Small gear on the motor that rolls a robot's wrist.

- Motor shaft: 6 mm with a 0.5 mm flat, ending 17 mm in front of the mounting face.
- It drives a brass spur gear: module 1, 44 teeth, 20° pressure angle, axis 33 mm away. That gear's teeth lie 10.2 to 18.2 mm in front of the mounting face.
- Two M3 button heads, 1.65 mm high, stand on the face 11 mm from the shaft's axis.
- Torque at this gear: 1.5 N m, 2 N m at peak. Speed 15 rpm, reversing often. The brass gear turns only 95° each way from its middle position.
- It must come off the shaft for a motor change.
- Indoors, inside a cover; two needed a year.

Centre distance and mating gear leave one tooth count: 2 × 33 − 44 = 22. At an 11 mm pitch radius the 2 N m peak is 182 N on a tooth. With 8 mm of face and a form factor of 0.33, that bends the root with 182 / (8 × 0.33) = 69 MPa, which C45 takes as delivered. Over its 190° the brass gear uses about 23 of its teeth against these 22, so both sets mesh about equally often. The pinion's teeth are narrower at the root, so the stronger metal belongs here.

The teeth match the gear's 8 mm width. Behind them is a hub 16 mm across and 8 mm long, which starts 2.2 mm off the mounting face and so clears the screw heads. An M4 set screw in the hub bears on the shaft's flat and lets the pinion off again.

The blank is turned, then hobbed and tapped. The teeth are thinned by 0.08 mm for backlash.

The model, in CadQuery:

```python
"""Roll pinion. Its hub begins at z = 0, 2.2 mm in front of the mounting face, and z runs away from the motor."""

from math import acos, cos, degrees, radians, sin, tan
import cadquery as cq

MODULE = 1
PINION_TEETH = 22
BACKLASH = 0.08
GEAR_W = 8
PINION_HUB = (16, 8)
LEAD_IN_CHAMFER = 0.5


def polar(r, angle, centre=(0, 0)):
    return (centre[0] + r * cos(radians(angle)), centre[1] + r * sin(radians(angle)))


def gear_shape(teeth, z):
    """Involute teeth of 20 degrees, one of them on +x."""
    pitch_r = MODULE * teeth / 2
    base, root, tip = pitch_r * cos(radians(20)), pitch_r - 1.25 * MODULE, pitch_r + MODULE
    roll = lambda r: degrees(tan(acos(base / r)) - acos(base / r))
    half = lambda r: 90 / teeth - degrees(BACKLASH / 2 / pitch_r) + roll(pitch_r) - roll(r)
    foot, blend = max(base, root + 0.4), 0.25
    middle = (foot + tip) / 2
    step = 360 / teeth
    toe = half(foot) + degrees(blend / root)
    shape = cq.Workplane("XY", origin=(0, 0, z)).moveTo(*polar(root, toe - step))
    for k in range(teeth):
        a = 360 * k / teeth
        shape = (
            shape.lineTo(*polar(root, a - toe))
            .lineTo(*polar(foot, a - half(foot)))
            .threePointArc(polar(middle, a - half(middle)), polar(tip, a - half(tip)))
            .lineTo(*polar(tip, a + half(tip)))
            .threePointArc(polar(middle, a + half(middle)), polar(foot, a + half(foot)))
            .lineTo(*polar(root, a + toe))
        )
    return shape.close()


def radial_tap(size, z, outside, inside):
    """Set screw hole, through one wall."""
    depth = (outside - inside) / 2 + 1.5
    return cq.Workplane("YZ", origin=(outside / 2, 0, z)).circle(size / 2).extrude(-depth)


teeth = PINION_TEETH
hub = PINION_HUB
bore = 6
screw = 4

gear = (
    cq.Workplane("XY")
    .circle(hub[0] / 2)
    .extrude(hub[1])
    .union(gear_shape(teeth, hub[1]).extrude(GEAR_W))
    .faces(">Z")
    .workplane(origin=(0, 0, 0))
    .hole(bore)
)

# A chamfer at the mouth of the bore.
gear = gear.faces("<Z").edges(cq.selectors.RadiusNthSelector(0)).chamfer(LEAD_IN_CHAMFER)

gear = gear.cut(radial_tap(screw, hub[1] / 2, hub[0], bore))

result = gear
```
